- First gear on the drive motor of a small floor robot.
- Mate: an acetal spur gear, 38 teeth, module 0.8, pressure angle 20 degrees, on a parallel axis 21.6 mm away.
- Heights from the motor's mounting face: the mate's teeth run from 4.9 to 9.4 mm. Two screw heads reach up to 4.4 mm and lie partly under the pinion. The shaft ends at 10.5 mm, and a lid starts at 11.1 mm.
- Shaft: 2 mm steel, knurled.
- 5,300 rpm both ways, with up to 15 mN m in a jam.
- Lightly greased, in a closed case; it should run quietly in a living room.
- Quantity: 60,000 a year, as each robot has two.

An axis distance of 21.6 mm at module 0.8 makes 54 teeth in all, so the pinion has 16. Nylon is chosen because it runs more quietly and wears less against acetal than acetal would. The teeth are moulded to size. In a jam they carry 15 mN m / 6.4 mm = 2.3 N, which is very little over 4.5 mm of face.

The pinion is 5 mm wide and is pressed on from 4.7 to 9.7 mm. It covers the mate's full width with a little over at each end, and clears the screw heads by 0.3 mm.

The bore is 1.95 mm with a lead-in at both ends, and the knurl bites into it. A solid pinion would shrink unevenly and pull the teeth out of round. A ring 3.2 mm deep is cored from the top, which leaves hub and rim both about 1.5 mm thick and a web of 1.8 mm.

The part in build123d (millimetres):

```python
"""Wheel pinion. z = 0 is its lower face, 4.7 mm above the motor's mounting face; z points away from the motor."""

import math
from build123d import *

DRAFT = 0.6
LEAD_IN = 0.3
BACKLASH = 0.16  # of a pair of gears, in modules
MODULE = 0.8
WHEEL_PINION_TEETH = 16
PINION_W = 5
PRESS = 0.05
MOTOR_370 = (24.4, 30.8, 6.4, 2, 17)


def polar(radius, angle, about=(0, 0)):
    return about[0] + radius * math.cos(math.radians(angle)), about[1] + radius * math.sin(math.radians(angle))


def lean_over(height, lean=DRAFT):
    return height * math.tan(math.radians(lean))


def disc(diameter, *places):
    with BuildSketch() as sketch:
        with Locations(*(places or [(0, 0)])):
            Circle(diameter / 2)
    return sketch.sketch


def outline(*corners):
    """A polygon; a third number rounds that corner."""
    points = [corner[:2] for corner in corners]
    turn = sum(a[0] * b[1] - a[1] * b[0] for a, b in zip(points, points[1:] + points[:1]))
    with BuildSketch() as sketch:
        Polygon(*(points if turn > 0 else points[::-1]), align=None)
        for x, y, radius in (corner for corner in corners if len(corner) > 2):
            fillet(sketch.vertices().sort_by_distance((x, y, 0))[0], radius)
    return sketch.sketch


def teeth(module, count):
    """Involute teeth at 20 degrees, one of them on +x."""
    pitch = module * count / 2
    base, root, tip = pitch * math.cos(math.radians(20)), pitch - 1.25 * module, pitch + module
    involute = lambda r: math.tan(math.acos(base / r)) - math.acos(base / r)
    half = lambda r: math.degrees((math.pi - BACKLASH) / 2 / count + involute(pitch) - involute(r))
    foot = max(base, root + 0.2 * module)
    flank = (foot, (foot + tip) / 2, tip)
    with BuildLine() as tooth:
        ThreePointArc(*(polar(r, -half(r)) for r in flank))
        Line(polar(tip, -half(tip)), polar(tip, half(tip)))
        ThreePointArc(*(polar(r, half(r)) for r in flank))
        Polyline(polar(foot, half(foot)), polar(root, half(foot)), polar(root, 360 / count - half(foot)), polar(foot, 360 / count - half(foot)))
    return Face(Wire([edge.rotate(Axis.Z, 360 * k / count) for k in range(count) for edge in tooth.edges()]))


def prism(sketch, start, end, along="z", lean=DRAFT):
    """The sketch extruded from start to end on that axis, narrowing by the draft. It is drawn in (x, y), (y, z) or (x, z)."""
    plane = {"z": Plane.XY.offset(start), "x": Plane.YZ.offset(start), "y": Plane.XZ.offset(-start)}[along]
    way = Vector(*(math.copysign(along == axis, end - start) for axis in "xyz"))
    solids = [Solid.extrude(face, way * abs(end - start)) for face in (plane * sketch).faces()]
    if lean:
        solids = [s.draft([f for f in s.faces() if abs(f.normal_at().dot(way)) < 0.5], Plane(plane.origin, z_dir=way), lean) for s in solids]
    return Part(solids)


def pad(sketch, start, end, along="z", lean=DRAFT, mode=Mode.ADD):
    add(prism(sketch, start, end, along, lean), mode=mode)


def pocket(sketch, start, end, along="z", lean=DRAFT):
    pad(sketch, start, end, along, lean, Mode.SUBTRACT)


def straight(sketch, start, end, along="z"):
    """A pad without draft: a thin plate, a seat, gear teeth, or a bought part."""
    pad(sketch, start, end, along, 0)


def turned(section, axis=Axis.Z):
    """The section revolved: drawn in (radius, z) about z, or in (x, radius) about x."""
    return Part([Solid.revolve(face, 360, axis) for face in (Plane.XZ * section).faces()])


def bore(diameter, mouth, end, seat=None, through=True, place=Location()):
    """A cored hole along z with a lead-in at each open end. With a seat, only that much at its end is straight, and the rest drafted."""
    way, radius = math.copysign(1, end - mouth), diameter / 2
    wide = radius + (lean_over(abs(end - mouth) - seat) if seat else 0)
    drafted = [(radius, end - way * seat)] if seat else []
    far = [(radius, end - way * LEAD_IN), (radius + LEAD_IN, end)] if through else [(radius, end)]
    add(place * turned(outline((0, mouth), (wide + LEAD_IN, mouth), (wide, mouth + way * LEAD_IN), *drafted, *far, (0, end))), mode=Mode.SUBTRACT)


with BuildPart() as pinion:
    straight(teeth(MODULE, WHEEL_PINION_TEETH), 0, PINION_W)
    pocket(disc(7.8) - disc(5), PINION_W, 1.8)
    bore(MOTOR_370[3] - PRESS, PINION_W, 0)

result = pinion.part
```
